Two small water tanks on a robot that climbs windows each feed an ultrasonic mesh disc, and the disc must stay wet whichever way the robot is heading. This part brings the water to it. Take the centre of the disc's wet face as datum, with the spray axis pointing forward: the tank's inner wall is 2.8 mm behind it, pierced by an 8 mm hole on the axis, and a 1.6 mm rib on the lid comes down to 7.4 mm behind it. The tank reaches about 36.9 mm to either side. Beyond 19 mm to the side it also runs some 6 mm forward of the disc, and everywhere about 16 mm back. Plain water, 0 to 40 °C; 100,000 pieces a year.

Water collects in a different corner at each heading, so one straight wick would run dry. This one is a flat H with a short stem, cut from 5 mm felt on a steel-rule die. Felt draws water by itself and gives where it is pressed.

The crossbar is 70 mm long, which leaves about 2 mm at each end of the tank. Its end arms run from 13 mm behind the disc to 5 mm in front of it, toward all four corners.

The stem is 5 x 5 mm, 7.1 mm over its diagonal, so it passes through the 8 mm hole. It is 3.2 mm long: 2.8 mm to reach the disc, and 0.4 mm so that the bar doesn't touch the wall first. The bar's back lies 8.2 mm behind the disc, and the lid's rib at 7.4 mm squeezes it by 0.8 mm. That keeps the stem on the mesh.

The model, in CadQuery:

```python
"""Wick. Its stem points to +x and ends on the disc at x = 0; its ends reach the corners of the tank, so that it dips at every heading. The felt lies from z = 0 to 5, so the disc's centre is at z = 2.5."""

import cadquery as cq

TANK_WALL = 1.6
DISC_SEAL_T = 1.5
DISC_SQUEEZE = 0.3
WICK_T = 5
WICK_HALF = 35
WICK_ENDS = (-13, 5)
WICK_PLAY = 0.4


def box_piece(x0, y0, x1, y1, thickness):
    return (
        cq.Workplane("XY")
        .center((x0 + x1) / 2, (y0 + y1) / 2)
        .rect(abs(x1 - x0), abs(y1 - y0))
        .extrude(thickness)
    )


back = DISC_SQUEEZE - DISC_SEAL_T - TANK_WALL - WICK_PLAY
wick = box_piece(back - WICK_T, -WICK_HALF, back, WICK_HALF, WICK_T)
wick = wick.union(box_piece(back, -WICK_T / 2, 0, WICK_T / 2, WICK_T))
for s in (1, -1):
    wick = wick.union(box_piece(WICK_ENDS[0], s * (WICK_HALF - WICK_T), WICK_ENDS[1], s * WICK_HALF, WICK_T))

result = wick.edges("|Z").fillet(0.6)
```
